Each wheel unit of an orchard carrier rocks on a steel shaft in a greased housing under the bed. This is the bearing at either end of that housing.

- Shaft journal: 39.86 mm, ground.
- Housing: 55 mm outside, with a 46 mm seat 30 mm deep in each end; grease comes from the space between the two bearings.
- A 55 mm steel washer runs 3 mm from the housing's end, or up to 3.8 mm with the end play, and side thrust must pass between them.
- Motion: slow swings of up to 15° each way.
- Load: 12 kN radially on the outboard bearing, with the full payload over one axle.
- Mud and water outside; greased at service.
- It must stay in its seat without other fixings.
- 1,200 a year.

Slow swings under a high load suit a plain bearing. A rolling bearing would rock on the same few contact lines. I turn the part from phosphor bronze tube, which bears well on a ground steel journal with grease.

The bore carries over about 30 mm of length, so the pressure is 12,000 / (40 x 30.5) = 10 MPa, which is modest for bronze.

The body is 46.08 mm for a 46 mm seat, so it holds by its press fit. Pressing closes the 40 mm bore by about 0.06 mm, which leaves some 0.08 mm of running clearance on the journal. A chamfered nose starts it square in the seat.

A 3 mm flange, 53 mm in diameter, fills the gap to the washer and takes the side thrust, so no separate thrust ring is needed. Seat and bore are turned in one chucking to keep them concentric; the flange's face follows.

The model, in build123d:

```python
"""Pivot bush."""

from build123d import *

PIVOT_D = 40
HOUSING_D = 55
BUSH_D, BUSH_L, BUSH_FLANGE, BUSH_PRESS = 46, 30, 3, 0.08  # pressed in, the bore closes by 0.06


def bush_profile():
    r, bore = (BUSH_D + BUSH_PRESS) / 2, PIVOT_D / 2
    return [(bore, -BUSH_FLANGE + 1), (bore + 1, -BUSH_FLANGE), (HOUSING_D / 2 - 1, -BUSH_FLANGE), (HOUSING_D / 2 - 1, 0), (r, 0), (r, BUSH_L - 2), (r - 0.5, BUSH_L - 1), (bore + 0.5, BUSH_L - 1), (bore, BUSH_L - 1.5)]


profile = bush_profile()

with BuildPart() as part:
    with BuildSketch(Plane.XZ):
        with BuildLine():
            Polyline(*profile, close=True)
        make_face()
    revolve(axis=Axis.Z)

result = part.part
```
